At the top of an antenna positioner's column, a 72 mm bearing outer ring slides in its bore and must be held down through a shim pack, which sets the preload. Take the plate's machined seat, 105 mm across, as datum: the ring stands 2 mm above it, with 1 mm of shims, 56 to 71.8 mm across, on top; the seat has four M5 threads on a 90 mm circle. A turning neck passes through the middle with a 46 mm nose and widens to 76 mm at 7 mm above the seat; if somebody lifts the machine by its head, up to 650 N pushes the ring upward, and 20 of these parts are made a year.

Height is the tight point here: the neck widens 7 mm above the seat. A 6 mm cap leaves 1 mm under it.

The underside has a recess of 72 mm, 3 deep. That is the 2 mm by which the ring stands out plus 1 mm of shims, so the cap closes on its seat as it presses the ring. The recess also centres the cap on the ring.

A 3 mm lip remains over the shims, open to 56 mm, which clears the neck's nose by 5 mm all round. Under 650 N the lip carries 2.9 N/mm at 4 mm from its root: 7.7 MPa, little for 6061-T6. All faces are round, so it is turned from bar, 104 mm across, and then drilled for four countersunk M5 screws.

The model, in CadQuery:

```python
"""Bearing cap."""

import math
import cadquery as cq

CLEARANCE = {2: 2.4, 3: 3.4, 4: 4.5, 5: 5.5, 6: 6.6, 8: 9, 10: 11}
COUNTERSINK = 2.24  # ISO 10642 head, in thread diameters
LEAD_IN = 0.5


def polar(radius, angle):
    return radius * math.cos(math.radians(angle)), radius * math.sin(math.radians(angle))


def bolt_circle(diameter, count, start=45):
    return [polar(diameter / 2, start + k * 360 / count) for k in range(count)]


MAIN_BEARING = (35, 72, 17)  # 7207 angular contact, azimuth
CAP_D = 104
CAP_T = 6
CAP_RECESS = 3
CAP_BORE = 52
CAP_HOLES = bolt_circle(90, 4, 0)

# The (radius, z) lines of the rim and the bore, each edge with its lead-in
CAP_OUTSIDE = [
    (CAP_D / 2 - LEAD_IN, 0),
    (CAP_D / 2, LEAD_IN),
    (CAP_D / 2, CAP_T - LEAD_IN),
    (CAP_D / 2 - LEAD_IN, CAP_T),
]
recess_r = MAIN_BEARING[1] / 2
bore_r = (CAP_BORE + 4) / 2
CAP_INSIDE = [
    (recess_r + LEAD_IN, 0),
    (recess_r, LEAD_IN),
    (recess_r, CAP_RECESS),
    (bore_r + LEAD_IN, CAP_RECESS),
    (bore_r, CAP_RECESS + LEAD_IN),
    (bore_r, CAP_T - LEAD_IN),
    (bore_r + LEAD_IN, CAP_T),
]

cap = (
    cq.Workplane("XZ")
    .polyline(CAP_OUTSIDE + CAP_INSIDE[::-1])
    .close()
    .revolve(360, (0, 0), (0, 1))
)

# Countersunk M5 screws
result = (
    cap.faces(">Z")
    .workplane(origin=(0, 0, CAP_T))
    .pushPoints(CAP_HOLES)
    .cskHole(CLEARANCE[5], COUNTERSINK * 5, 90)
)
```
